A gearbox of 310 kg that drives a mixer's impeller from below needs a flat seat on the base frame, parallel to the bowl's seat 965 mm higher. From the bowl's axis, x toward the motor and y to the rear, its foot is 530 x 550 mm and 30 mm thick, centred at y -55, with four M20 x 50 bolts on 470 x 460 mm and two 16 mm dowels at x 235, y -215 and x -235, y 105, which are fitted only once the coupling runs true; two tubes 200 mm wide, centred at x -217 and 217, lie level below it and run well past it in y. The peak torque about the upright axis is 3360 N m, the place is dry, the machine is near its mass limit, and 12 are needed a year.

Since mass is short, the bed covers only what the gearbox needs: 584 x 590 mm, about 67 kg. It ends 25 mm inside the outer edge of each tube, which leaves a ledge for the weld.

The thickness follows from the bolts. An M20 x 50 bolt passes 30 mm of foot and has 20 mm left for thread; in 25 mm of plate it stops 5 mm short of the tube below.

The dowels sit on a diagonal, 569 mm apart, so the peak torque loads each with 3360 / 0.569 = 5.9 kN. Their holes are reamed through foot and bed once the coupling runs true, and from then on the gearbox can be taken out and put back without aligning it again.

The plate is plasma-cut S235. It is faced after the frame has been welded and stress-relieved, in one set-up with the bowl's seat, because welding would pull an earlier cut out of true.

The part in OpenSCAD (millimetres):

```openscad
// Gearbox bed.

$fn = 96;

DOWEL = [16, 50];  // ISO 8735, m6
FOOT_X = [-217, 1270];
RAIL_W = 200;
CROSS_X = [FOOT_X[0], -FOOT_X[0], 720, FOOT_X[1], 1490];
BED_T = 25;
GEAR_Y = [-330, 220];
GEAR_BOLTS = [470, 460];
GEAR_DOWELS = [[235, -215], [-235, 105]];  // reamed through foot and bed once the coupling runs true
eps = 0.01;

function corners(w, h) = [for (x = [-1, 1], y = [-1, 1]) [x * w / 2, y * h / 2]];

// A rectangle with round corners.
module rounded(w, h, r) {
    offset(r) square([w - 2 * r, h - 2 * r], center = true);
}

// Holes through a plate that stands on z = 0.
module drill(places, d, depth) {
    for (at = places)
        translate([at[0], at[1], -eps])
            cylinder(d = d, h = depth + 2 * eps);
}

GEAR_MID = [0, (GEAR_Y[0] + GEAR_Y[1]) / 2];
GEAR_HOLES = [for (hole = corners(GEAR_BOLTS[0], GEAR_BOLTS[1])) GEAR_MID + hole];

module bed() {
    difference() {
        translate(GEAR_MID)
            linear_extrude(BED_T)
                rounded(2 * CROSS_X[1] + RAIL_W - 50, GEAR_Y[1] - GEAR_Y[0] + 40, 15);
        drill(GEAR_HOLES, 20, BED_T);
        drill(GEAR_DOWELS, DOWEL[0], BED_T);
    }
}

bed();
```
